- A robotic mower's body floats on rubber over its chassis. This part catches the body when somebody presses down on one side.
- Below: a flat chassis ear of PP-GF30, 24 x 20 mm and 3 mm thick, 14 mm wide where it leaves the chassis' rim, with a 3.4 mm hole, 14 mm deep, for a 4.2 mm thread-forming screw whose head is 8 mm across.
- Above: the body's underside, at least 55 mm over the ear. It isn't level: over the post's outer edge it falls toward the mower's outside at about 50 degrees. At rest the two must not touch; leave about 5 mm.
- Load: 80 N straight down, now and then.
- Outdoors under the cover: damp, grass dust, summer heat.
- 120,000 a year.

This is a short strut that is pressed down and, by the slope of the body, also toward the mower's middle. A hollow moulded post does it. At 50 mm high it leaves the 5 mm asked for.

The bore is 8.6 mm at the bottom and 9.6 at the top. The 8 mm screw head drops down inside it onto a 3 mm floor, so a 16 mm screw is long enough and nothing stands out at the top, where the body lands.

The wall thins from 3.3 mm at the foot to 2 mm at the top, which gives draft inside and out. Just under its rounded edge the top ring has π × (6.8² − 4.8²) = 73 mm², so 80 N straight down makes 1.1 MPa. The sideways push counts for more: without friction it is 80 × tan 50° = 95 N, which at 50 mm bends the foot with 4.8 N m. The tube there, 15.2 mm outside and 8.6 inside, has a section modulus of 309 mm³, so it sees about 16 MPa with the compression, and moist, warm PA6-GF30 stands several times that. An 18 mm foot spreads the load and stays within the ear.

The ear itself is too weak for that push. The 80 N land on the post's outer edge, 18 mm out from the ear's root, and take back 1.4 of the 4.8 N m. The other 3.4 N m bend a root of 14 × 3 mm, with a section modulus of 21 mm³, which makes about 160 MPa, roughly twice what PP-GF30 stands. The chassis must get two webs under the ear, 1.8 mm thick and 15 mm deep, from the screw's boss to the chassis wall; they bring this down to about 20 MPa. The post stays as it is.

PA6-GF30 keeps the post stiff in summer heat. Being round, it can be fitted at any angle and on either side.

CAD program (build123d, mm):

```python
"""Tilt support. Catches the body when it is pressed down on one side."""

from itertools import pairwise
from math import acos, sin, tan
from build123d import *

WALL = 3
TILT_HEIGHT = 50


def outline(points, radii=0):
    """A polygon with rounded corners."""
    radii = radii if isinstance(radii, (list, tuple)) else [radii] * len(points)
    corners = [Vector(*p) for p in points]
    if sum(a.cross(b).Z for a, b in pairwise(corners + corners[:1])) < 0:
        corners, radii = corners[::-1], radii[::-1]
    runs = []
    for before, corner, after, r in zip(corners[-1:] + corners, corners, corners[1:] + corners[:1], radii):
        a, b = (before - corner).normalized(), (after - corner).normalized()
        half = acos(max(-1, min(1, a.dot(b)))) / 2
        runs.append([corner + a * (r / tan(half)), corner + (a + b).normalized() * (r / sin(half) - r), corner + b * (r / tan(half))] if r else [corner])
    edges = []
    for run, following in zip(runs, runs[1:] + runs[:1]):
        edges += [Edge.make_three_point_arc(*run)] if len(run) == 3 else []
        edges.append(Edge.make_line(run[-1], following[0]))
    face = Face(Wire(edges))
    return face if face.normal_at().Z > 0 else -face


def spun(profile, radii=0):
    """The solid that a profile of (radius, z) sweeps about z."""
    return Solid.revolve(Plane.XZ.location * outline(profile, radii), 360, Axis.Z)


with BuildPart() as post:
    add(spun([(2.3, 0), (9, 0), (9, 2.5), (7.6, 3), (6.8, TILT_HEIGHT), (4.8, TILT_HEIGHT), (4.3, WALL), (2.3, WALL)], [0, 0, 0, 0, 0.8, 0, 0, 0]))

result = post.part
```
